Please design the loose half of a split pinion. Springs twist it against the driven half, so that the pair fills the tooth gaps of a robot's roll gear and takes out the backlash. The driven half has 59 teeth of module 1.5 and runs with a 101-tooth wheel at 120 mm centres. Your gear turns on its ground 37.96 mm hub, in a gap of 4.0 mm between its face and a retaining ring.

From the axis, four 6 mm pins fixed in your gear take the springs' push of 95 N each: one at x = 30, y = 4.25 mm, the others at quarter turns. A fifth such pin, at 30 mm radius and 45°, is the stop. A 4 mm fitting pin must pass at 36 mm radius and 225°. It only creeps on the hub by the backlash, in grease. Yearly need: 400.

The gear must mesh exactly like its partner, so it has the same 59 teeth of module 1.5, 91.5 mm over the tips. It is 3.9 mm thick, which leaves 0.1 mm in the 4.0 mm gap: free to turn, too tight to tilt much.

The teeth carry only the springs' force, 4 × 95 × 30 / 44.25 = 258 N at the pitch circle, so a thin disc is strong enough. They rub all day, however, so it is 42CrMo4, hobbed and induction hardened. The bore is ground to 38 mm, 0.04 mm over the hub, to keep the halves concentric.

Five 6 mm holes are reamed through for the pressed pins. The 4 mm line-up hole is reamed as well, because its place decides whether both sets of teeth stand in line when the gear is slid into mesh.

The model, in build123d:

```python
"""R scissor gear."""

import math
from itertools import accumulate
from typing import NamedTuple
from build123d import *

X, Y, Z = Vector(1, 0, 0), Vector(0, 1, 0), Vector(0, 0, 1)
PITCH = {3: 0.5, 4: 0.7, 5: 0.8, 6: 1.0, 8: 1.25, 10: 1.5, 12: 1.75, 14: 1.5, 20: 1.5}
DRILL_POINT = 140
LEAD_IN = 0.5


class Cut(NamedTuple):
    """A machined feature. Its spots lie on the finished face, up points at the tool, and stock is the metal above the spots.
    drill, tap, ream, bore and seat (a bore that fits) have a diameter as size, ring two, pocket and face a width, a height and a corner radius."""
    kind: str
    name: str
    up: Vector
    spots: list
    size: object
    depth: float
    stock: float = 0


class Scissor(NamedTuple):
    """The four springs of a split gear. Each lies in a pocket of one half, at radius, and pushes on a pin of the other half.
    At the radius line_up a hole passes through both halves: the fitter's pin in it holds their teeth in line until they are in mesh."""
    radius: float
    across: float
    wire: float
    coils: int
    free: float
    fitted: float
    pin: tuple
    corner: float
    line_up: float

    @property
    def seat(self):
        """Half the length of a pocket, which takes the pin and the free spring."""
        return (self.free + self.pin[0] + 1) / 2

    @property
    def pins(self):
        """The springs' pins, and last the stop pin, which keeps the halves wound up while they are out of mesh."""
        return [*quartered(self.radius, self.fitted + self.pin[0] / 2 - self.seat), polar(self.radius, 45)]


class Turned(NamedTuple):
    """A round piece as steps (diameter, length) from z = 0 up, outside and in the bore. Its edges are broken by edge."""
    outside: list
    inside: list = ()
    edge: float = 0.5

    @property
    def length(self):
        return sum(length for _, length in self.outside)


class Teeth(NamedTuple):
    module: float
    count: int
    start: float
    width: float
    backlash: float = 0.08


def along(up, x=0, y=0, z=0, across=None):
    """A frame at a point, with its z along up."""
    return Location(Plane((x, y, z), across or (Y if abs(up.X) > 0.5 else X), up))


def polar(radius, angle):
    return radius * math.cos(math.radians(angle)), radius * math.sin(math.radians(angle))


def quartered(x, y):
    return [(x, y), (-y, x), (-x, -y), (y, -x)]


def oblong(x0, x1, y0, y1, radius=0):
    return [(x0, y0, radius), (x1, y0, radius), (x1, y1, radius), (x0, y1, radius)]


KEYS = {8: (2, 1.2), 14: (5, 3), 16: (5, 3), 19: (6, 3.5), 25: (6, 3.5)}  # DIN 6885 keys by shaft: width, depth in the shaft; 25 takes the next smaller key, for its thin hub
R_SCISSOR_TEETH = Teeth(1.5, 59, 0, 3.9)
R_SCISSOR = Turned([(91.5, 3.9)], [(38, 3.9)], 0.3)
R_SPRINGS = Scissor(30, 8, 1.4, 5, 16.5, 13, (6, 12), 3, 36)
LINE_UP_PIN = 4


def outline(corners, plane=Plane.XY):
    """A sketch through corners (x, y), each rounded if it has a radius as well."""
    points, runs = [Vector(c[0], c[1]) for c in corners], []
    for k, (corner, point) in enumerate(zip(corners, points)):
        back, onward = (points[k - 1] - point).normalized(), (points[(k + 1) % len(points)] - point).normalized()
        if corner[2:] and corner[2]:
            half = math.acos(back.dot(onward)) / 2
            reach, sag = corner[2] / math.tan(half), corner[2] / math.sin(half) - corner[2]
            runs.append([point + back * reach, point + (back + onward).normalized() * sag, point + onward * reach])
        else:
            runs.append([point])
    edges = []
    for run, after in zip(runs, runs[1:] + runs[:1]):
        edges += [Edge.make_three_point_arc(*run)] if run[1:] else []
        edges.append(Edge.make_line(run[-1], after[0]))
    return plane * Face(Wire(edges))


def disc(diameter, plane=Plane.XY, at=(0, 0)):
    return plane * Pos(*at) * Face(Wire.make_circle(diameter / 2))


def level(z):
    return Plane.XY.offset(z)


def rod(diameter, z0, z1, at=(0, 0)):
    return Solid.make_cylinder(diameter / 2, z1 - z0, Plane((*at, z0)))


def spun(corners):
    """A solid about z from its half section (radius, z)."""
    return Solid.revolve(outline(corners, Plane.XZ), 360, Axis.Z)


def drilled(cut):
    """Diameter and full depth of the drill for a drilled, tapped or reamed hole."""
    if cut.kind == "tap":
        return round(cut.size - PITCH[cut.size] + 0.01, 1), cut.depth + 2 * PITCH[cut.size]
    return (cut.size - 0.2, cut.depth + 1) if cut.kind == "ream" else (cut.size, cut.depth)


def cutter(cut):
    """The room that a cut leaves, about its spot."""
    top = cut.stock + 0.01
    if cut.kind in ("pocket", "face"):
        wide, high, radius = cut.size
        return Solid.extrude(outline(oblong(-wide / 2, wide / 2, -high / 2, high / 2, min(radius, min(wide, high) / 2 - 0.001)), level(-cut.depth)), Z * (cut.depth + top))
    if cut.kind == "ring":
        return spun(oblong(cut.size[0] / 2, cut.size[1] / 2, -cut.depth, top))
    radius = cut.size / 2
    if cut.kind == "bore":
        return rod(cut.size, -cut.depth, top)
    if cut.kind == "seat":
        return spun([(0, top), (radius + LEAD_IN, top), (radius + LEAD_IN, 0), (radius, -LEAD_IN), (radius, -cut.depth), (0, -cut.depth)])
    drill, deep = drilled(cut)
    mouth = [(radius, top)] if cut.kind == "drill" else [(radius, top), (radius, -cut.depth), (drill / 2, -cut.depth)]
    return spun([(0, top), *mouth, (drill / 2, -deep), (0, -deep - drill / 2 / math.tan(math.radians(DRILL_POINT / 2)))])


def machine(cuts):
    """Takes faces, seats and holes out of the part that is being built."""
    add([along(cut.up, *spot) * cutter(cut) for cut in cuts for spot in cut.spots], mode=Mode.SUBTRACT)


def stairs(steps):
    """The corners (radius, z) of a row of steps."""
    ends = [0, *accumulate(length for _, length in steps)]
    return [(diameter / 2, z) for (diameter, _), z0, z1 in zip(steps, ends, ends[1:]) for z in (z0, z1)]


def half_section(piece):
    """The corners (radius, z) of a turned piece, up the outside and down the bore, with its edges broken."""
    points, corners = [Vector(*p) for p in stairs(piece.outside) + stairs(piece.inside or [(0, piece.length)])[::-1]], []
    for k, point in enumerate(points):
        back, onward = points[k - 1] - point, points[(k + 1) % len(points)] - point
        if point.X and onward.cross(back).Z > 0 and min(back.length, onward.length) > 1.5 * piece.edge:
            corners += [point + back.normalized() * piece.edge, point + onward.normalized() * piece.edge]
        else:
            corners.append(point)
    return [(round(p.X, 3), round(p.Y, 3)) for p in corners]


def tooth_flank(module, count, backlash):
    """Points (radius, angle from the tooth's middle) up one involute flank, of 20 degrees."""
    pitch, pressure = module * count / 2, math.radians(20)
    base, root, tip = pitch * math.cos(pressure), pitch - 1.25 * module, pitch + module
    half = (math.pi * module / 2 - backlash) / 2 / pitch + math.tan(pressure) - pressure
    radii = [max(base, root) + (tip - max(base, root)) * share for share in (0, 0.4, 1)]
    flank = [(r, math.degrees(half - math.tan(math.acos(base / r)) + math.acos(base / r))) for r in radii]
    return [(root, flank[0][1])] * (root < base) + flank


def toothed(flank, count, place):
    """The outline of a gear; place gives the point for a radius and an angle."""
    edges = []
    for k in range(count):
        rise, fall = ([place(r, 360 * k / count + way * a) for r, a in flank[::-way]] for way in (-1, 1))
        edges += [Edge.make_line(*rise[:2])] * (len(flank) > 3) + [Edge.make_three_point_arc(*rise[-3:]), Edge.make_line(rise[-1], fall[0]), Edge.make_three_point_arc(*fall[:3])]
        edges += [Edge.make_line(*fall[-2:])] * (len(flank) > 3) + [Edge.make_line(fall[-1], place(flank[0][0], 360 * (k + 1) / count - flank[0][1]))]
    return Face(Wire(edges))


def gear_outline(teeth):
    return toothed(tooth_flank(teeth.module, teeth.count, teeth.backlash), teeth.count, lambda r, a: Vector(*polar(r, a), teeth.start))


def tooth_gaps(teeth):
    return Face(disc(teeth.module * (teeth.count + 4), level(teeth.start)).outer_wire(), [gear_outline(teeth).outer_wire()])


def keyway_reach(bore):
    width, depth = KEYS[bore]
    return bore / 2 + width - depth + 0.2


def keyway(bore, z=0):
    return outline(oblong(0, keyway_reach(bore), -KEYS[bore][0] / 2, KEYS[bore][0] / 2), level(z))


def scissor_pin_holes(springs, z, thick):
    return Cut("ream", "pin holes", -Z, [(*spot, z) for spot in springs.pins], springs.pin[0], thick + 1)


def line_up_hole(springs, z, thick):
    return Cut("ream", "line-up hole", -Z, [(*polar(springs.line_up, 225), z)], LINE_UP_PIN, thick + 1)


R_SCISSOR_CUTS = [scissor_pin_holes(R_SPRINGS, 0, R_SCISSOR.length), line_up_hole(R_SPRINGS, 0, R_SCISSOR.length)]
piece = R_SCISSOR
cuts = R_SCISSOR_CUTS
teeth = R_SCISSOR_TEETH
keyed = False

with BuildPart() as part:
    revolve(outline(half_section(piece), Plane.XZ), Axis.Z)
    if teeth:
        extrude(tooth_gaps(teeth), teeth.width, Z, mode=Mode.SUBTRACT)
    if keyed:
        extrude(keyway(piece.inside[0][0]), piece.length, Z, mode=Mode.SUBTRACT)
    if cuts:
        machine(cuts)

result = part.part
```
